This piece is a relay's plug blade and also the support of one fixed contact. Heights count from the blade's tip.

- Socket: takes 2.6 x 0.5 up to 6.4, with a soldering eye 1.2 wide and 2.6 high, centred at 2.2.
- Base: its slot, 2.6 x 0.46, begins at 7.4. At 10.2 it widens to 3.3, up to the deck at 11.4. Below 7.4 a cell 3.6 wide lets a tool in.
- Fixed contact: shank 1.5, on the centreline at 15.2, heads 2.4 and 2.0 across. It is pressed with 0.14 N.

It carries 3 A at 230 V. Pulling the relay out loads each blade with about 4 N. At final test the contact is shifted a few tenths to set its gap, and must stay there. We need 8,000,000 a year.

One flat piece can be both blade and post, so I stamp it from 0.5 brass C260 strip and plate it with silver. Brass conducts well enough and takes a set when the post is bent to adjust the gap. Afterwards 0.14 N at 3.8 mm above the deck gives only about 5 MPa.

The strip is 0.04 thicker than the slot, so it presses in. Shoulders 3.2 wide stop it at height 10.2 and take the pull. From below, a punch spreads both edges by 0.3 under the base at 7.4, which keeps the blade from being pushed up when the relay is plugged in.

The tip's corners have R1.25 to find the socket. Beside the eye, 1.4 x 0.5 = 0.7 mm² remains, or 4.3 A/mm². The 1.5 rivet hole leaves 0.55 on each side, just over the strip's thickness. The post ends at 17.0, 1.05 above the hole.

CAD program (OpenSCAD, mm):

```openscad
// Contact terminal.

$fn = 96;

BLADE_W = 2.6;
BLADE_T = 0.5;
BLADE_L = 6.4;
EYE_W = 1.2;
EYE_L = 2.6;
EYE_Z = 2.2;
POST_TOP = 17.0;
// each blade is pressed down to its shoulders and staked under the base
SHOULDER_W = 3.2;
SHOULDER_Z = 10.2;
GRIP_Z = 7.4;
PLAY = 0.1;
DECK_Z = 11.4;
CONTACT_Z = 15.2;
RIVET_HOLE = 1.5;

TIP_R = 1.25;
SHOULDER_R = 0.2;
TOP_R = 0.8;
eps = 0.01;

module both_sides() {
    children();
    mirror([1, 0]) children();
}

module blade() {
    x = BLADE_W / 2;
    hull() both_sides() {
        translate([x - TIP_R, TIP_R]) circle(TIP_R);
        translate([x - TOP_R, POST_TOP - TOP_R]) circle(TOP_R);
    }
}

module shoulders() {
    x = BLADE_W / 2;
    out = SHOULDER_W / 2;
    hull() {
        polygon([
            [-out, SHOULDER_Z], [out, SHOULDER_Z],
            [x, DECK_Z - PLAY], [-x, DECK_Z - PLAY]
        ]);
        // rounds the corner between the upright side and the 45 degree slope
        both_sides()
            translate([out - SHOULDER_R, SHOULDER_Z + 0.8 - SHOULDER_R * tan(22.5)])
                circle(SHOULDER_R);
    }
}

module eye() {
    hull()
        for (s = [-1, 1])
            translate([0, EYE_Z + s * (EYE_L - EYE_W) / 2]) circle(d = EYE_W);
}

// one stroke from below spreads both edges against the base
module staked() {
    x = BLADE_W / 2;
    z = GRIP_Z - 0.4;
    difference() {
        union() {
            children();
            both_sides()
                polygon([[x, z], [x + 0.3, GRIP_Z], [x - eps, GRIP_Z]]);
        }
        both_sides()
            polygon([[x, BLADE_L], [x + eps, BLADE_L], [x + eps, z], [x - 0.2, z]]);
    }
}

rotate([90, 0, 0])
    linear_extrude(height = BLADE_T, center = true)
        staked()
            difference() {
                union() {
                    blade();
                    shoulders();
                }
                eye();
                translate([0, CONTACT_Z]) circle(d = RIVET_HOLE);
            }
```
